This cover closes an instant camera above its back door and takes the thrust of the roller springs; 300,000 are needed a year. From the centre plane (x), the door's rear face (y) and the table (z), it meets the 1.5 mm door at z 115.15, the front shell at y 20 and end caps at x ±63.65, whose lips reach in to ±62.45, under a body top at z 124.3. Screws of 2 mm hold it to chassis bosses at x ±44, y 8.8, z 103.1 and to each cap at y 12, z 120; four springs, 2.6 mm inside, at x ±57.3, z 107.5 and 115.5, push 8 to 10 N each against blocks seated at y 16.85, which must stop after 0.55 mm, and cap ribs offer backing at y 7.3. A 15 mm wide latch bolt rises to z 116.9 behind the rear wall, from a latch 42 mm wide that fills y 1.6 to 4 up to z 115.1, and a 108 mm sheet leaves at y 22.3 under a flap resting near z 123.2. The flap is 113.4 mm wide and begins at y 20.2, in a rebate that leaves room under the front shell's top as far as y 31.4. The film chamber's roof, below the cover, reaches z 100.8.

The cover has to be a skin and a spring abutment at once, so I mould both in one piece of PC-ABS. The rear wall and the apron are 1.5 mm thick, the roof is 2.2 mm where the tongue runs on under it, and the step is up to 2.5 mm. An apron hangs inside, from y 7.3 to 8.8. It carries the two chassis screws and rests against the cap ribs, which back it near the springs.

Four 2.4 mm pegs guide the springs. They end at y 16.3, so the blocks touch them after 0.55 mm. Small ribs tie the apron to the rear wall behind the upper springs.

A step hangs 0.9 mm below the door's top edge, behind it, against daylight. A 16 mm wide pocket lets the latch bolt in, and the bolt overlaps the rear wall by 1.45 mm. The pocket is blind: if it ran through step and apron, the 0.5 mm left free on each side of the bolt would let daylight from the 0.3 mm door seam straight into the roller bay. So it ends at y 4.5, 0.5 mm beyond the latch, and because the bolt rises above the step, a hood with 1 mm walls closes the pocket 0.55 mm over the bolt's tip. Light that slips down past the latch meets the unbroken apron. It can still creep under it, where the roof's draft widens the 0.1 mm above the film chamber to 0.3 mm, or run some 40 mm sideways and round the apron's ends inside the hollow caps. Whether the black plastic swallows enough of it must be tried with film in a closed camera in the sun. A tongue with a 109.8 mm wide cut-out passes the sheet and supports the flap at its edge and both ends.

The woven relief is only 0.18 mm deep, so it strips from the tool. Slides form the side bosses, and one more, drawn out downwards, forms the latch pocket.

The model, in CadQuery:

```python
"""Top cover."""

from math import degrees, radians, tan
import cadquery as cq

HALF, TOP = 69.35, 124.3
WALL, DRAFT, SEAM, PLAY = 1.5, 0.6, 0.15, 0.1
CAP_X = HALF - 5.7
SHELL_X = CAP_X - SEAM
LIP_X = CAP_X - 1.2
LIP_Y = 2
TOP_R = 8
SEAM_Z = 115.3  # between door and top cover
SPLIT_Y = 20
EXIT_Y = 27
EXIT_T = 0.9
RELIEF_X, RELIEF_Z, RELIEF_W, RELIEF_DEEP = 3.7, 2.2, 0.6, 0.18  # woven relief: cell and groove
PILOT = 1.6
CLEAR = 2.3
BOSS = 4.2
GRIP_W = 15
LATCH_W = 42
LATCH_T = 2.4
SHEET, PACK = (108, 0.4, 86), (115, 20, 92)
PACK_Z = 7
FLOOR_Y = 23.5
FILM_Y = FLOOR_Y - 1.2
CHAMBER_Z = (PACK_Z - 0.2, PACK_Z + PACK[2] + 0.3)
APRON_Y, APRON_Z, APRON_SCREWS = 7.3, CHAMBER_Z[1] + 1.6, [(-44, 103.1), (44, 103.1)]
ROLLER_D = 5.95
FEED_Z, SPREAD_Z, NIP_YIELD = 107.5, 115.5, 0.55
NIP, JOURNAL_PLAY = ROLLER_D + 0.3, 0.15  # between the axles when shut: the sheet lifts the rear ones, and so bears the springs
BLOCK_W = NIP - JOURNAL_PLAY  # the blocks butt in pairs, and the journals bear on the far sides of their bores
BLOCK_NOTCH = 0.6
FRONT_Y = FILM_Y + (ROLLER_D + SHEET[1]) / 2
NIP_Y = FRONT_Y - NIP / 2
NIP_SPRING = dict(wire=0.5, outer=3.6, active_coils=6, free_length=10.4, fitted_length=NIP_Y - BLOCK_W + BLOCK_NOTCH - APRON_Y - WALL)
NIP_SPRINGS = [(s * 57.3, z) for z in (FEED_Z, SPREAD_Z) for s in (-1, 1)]
LUG_SCREW = (12, 120)
SIDE_BOSS_X = 56


def side(half):
    """Sketch plane with coordinates (y, z), at the left end of a part that reaches `half` to each side."""
    return cq.Workplane("YZ", origin=(-half, 0, 0))


def span(size, middle=0):
    return middle - size / 2, middle + size / 2


def block(x, y, z):
    """A block between limits."""
    middle = tuple((a + b) / 2 for a, b in (x, y, z))
    return cq.Workplane("XY", origin=middle).box(*(abs(b - a) for a, b in (x, y, z)))


def rib(x, y, z):
    """A block between limits. Along y it narrows by the draft, from the first limit to the second."""
    root, tip = y
    plane = cq.Plane((sum(x) / 2, root, sum(z) / 2), (1, 0, 0), (0, tip - root, 0))
    return cq.Workplane(plane).rect(abs(x[1] - x[0]), abs(z[1] - z[0])).extrude(abs(tip - root), taper=DRAFT)


def peg(at, way, d, length):
    """A boss or round pocket with 1 degree of draft."""
    return cq.Solid.makeCone(d / 2, d / 2 - length * tan(radians(1)), length, cq.Vector(*at), cq.Vector(*way))


def groove(length):
    """A groove along x in the rear face."""
    vee = [(RELIEF_DEEP, 0), (-0.03, RELIEF_W / 2), (-0.03, -RELIEF_W / 2)]
    return side(length / 2).polyline(vee).close().extrude(length).val()


def woven(part, low, high):
    """Cuts the woven relief. Heights are measured along the rear face, and run on round its bend."""
    slant, upright = groove(3.1), groove(0.9)
    grooves = []
    for column in range(-34, 35):
        for row in range(round(2 * low / RELIEF_Z), round(2 * high / RELIEF_Z)):
            x, z, slanted = column * RELIEF_X / 2, row * RELIEF_Z / 2, (column + row) % 2 == 0
            flat = min(z, TOP - TOP_R - PLAY)
            turn = (-30 if column % 2 else 30) if slanted else 90
            place = (
                cq.Location((x, TOP_R, flat))
                * cq.Location((0, 0, 0), (1, 0, 0), -degrees((z - flat) / TOP_R))
                * cq.Location((0, -TOP_R, 0), (0, -1, 0), turn)
            )
            grooves.append((slant if slanted else upright).moved(place))
    bands = []
    for k in range(-9, 9):
        strip = cq.Workplane("XY", origin=(0.7 + 2 * k * RELIEF_X, 0, 0)).box(2 * RELIEF_X, 400, 400)
        bands += part.intersect(strip).solids().vals()
    # the skin stays in upright bands, each with few grooves
    skin = bands[0].fuse(*bands[1:]).cut(*grooves)
    return cq.Workplane("XY").newObject(skin.Solids())


lip, front = SEAM_Z + SEAM, APRON_Y + WALL
crown, within = TOP - PLAY, LIP_X - SEAM
bend = TOP_R - 0.01

room = (
    side(SHELL_X)
    .polyline([(WALL, 99), (SPLIT_Y, 99), (SPLIT_Y, crown - WALL + 0.13), (WALL, crown - WALL - 0.07)])
    .close()
    .extrude(2 * SHELL_X)
    .edges("|X").edges("<Y").edges(">Z")
    .fillet(TOP_R - WALL)
)
cover = (
    side(SHELL_X)
    .moveTo(0, lip)
    .lineTo(SPLIT_Y - SEAM, lip)
    .lineTo(SPLIT_Y - SEAM, TOP + 0.01)
    .lineTo(TOP_R, crown)
    .lineTo(bend, crown)
    .tangentArcPoint((-bend, -bend))
    .close()
    .extrude(2 * SHELL_X)
    .cut(room)
    .intersect(rib(span(2 * SHELL_X), (SPLIT_Y, -1), (90, 130)))
)

# the step laps the door's edge, and its apron carries the screws and the nip springs
step = (
    side(within)
    .polyline([(1, lip), (LIP_Y, lip), (LIP_Y, lip - 1.2), (APRON_Y, lip - 1.3), (APRON_Y, APRON_Z), (front, APRON_Z),
               (front, lip + 1.2), (1, lip + 1.3)])
    .close()
    .extrude(2 * within)
    .cut(rib(span(LATCH_W + 1), (0, WALL + LATCH_T + 0.6), (lip - 2, lip)))
)
cover = cover.union(step)
# a hood shuts the latch's keeper off from the roller bay
cover = cover.union(rib(span(GRIP_W + 3), (1, WALL + LATCH_T + 1.6), (lip + 1, lip + 3)))
cover = cover.cut(block(span(GRIP_W + 1), (WALL, WALL + LATCH_T + 0.6), (lip - 1.5, lip + 2)))  # keeper for the latch

# the exit flap lies on this tongue at its edge and both ends
tongue = rib(span(2 * within), (5, EXIT_Y + 1.3), (TOP - 2.3, TOP - EXIT_T)).cut(
    rib(span(SHEET[0] + 1.8), (EXIT_Y + 2, FILM_Y - 0.8), (SEAM_Z, TOP))
)
cover = cover.union(tongue)

cover = cover.cut(
    cq.Workplane("XZ", origin=(0, front, 0)).pushPoints(APRON_SCREWS).circle(CLEAR / 2).extrude(WALL)
)
for x, z in NIP_SPRINGS:  # these guide the nip springs and stop the blocks
    cover = cover.union(peg((x, front, z), (0, 1, 0), 2.4, NIP_SPRING["fitted_length"] - NIP_YIELD))
for s in (-1, 1):
    cover = cover.union(rib(span(1.2, s * NIP_SPRINGS[1][0]), (1, front), (lip + 1, SPREAD_Z + 1.9)))
    # a boss for a screw of a cap, on a web that reaches the roof
    y, z = LUG_SCREW
    cover = (
        cover
        .union(block((s * SIDE_BOSS_X, s * LIP_X), span(1.2, y), (z, TOP - 1.2)))
        .union(peg((s * SIDE_BOSS_X, y, z), (s, 0, 0), BOSS + 0.2, LIP_X - SIDE_BOSS_X))
        .cut(peg((s * LIP_X, y, z), (-s, 0, 0), PILOT + 0.1, 5.4))
    )

result = woven(cover, lip, crown + 3.5)
```
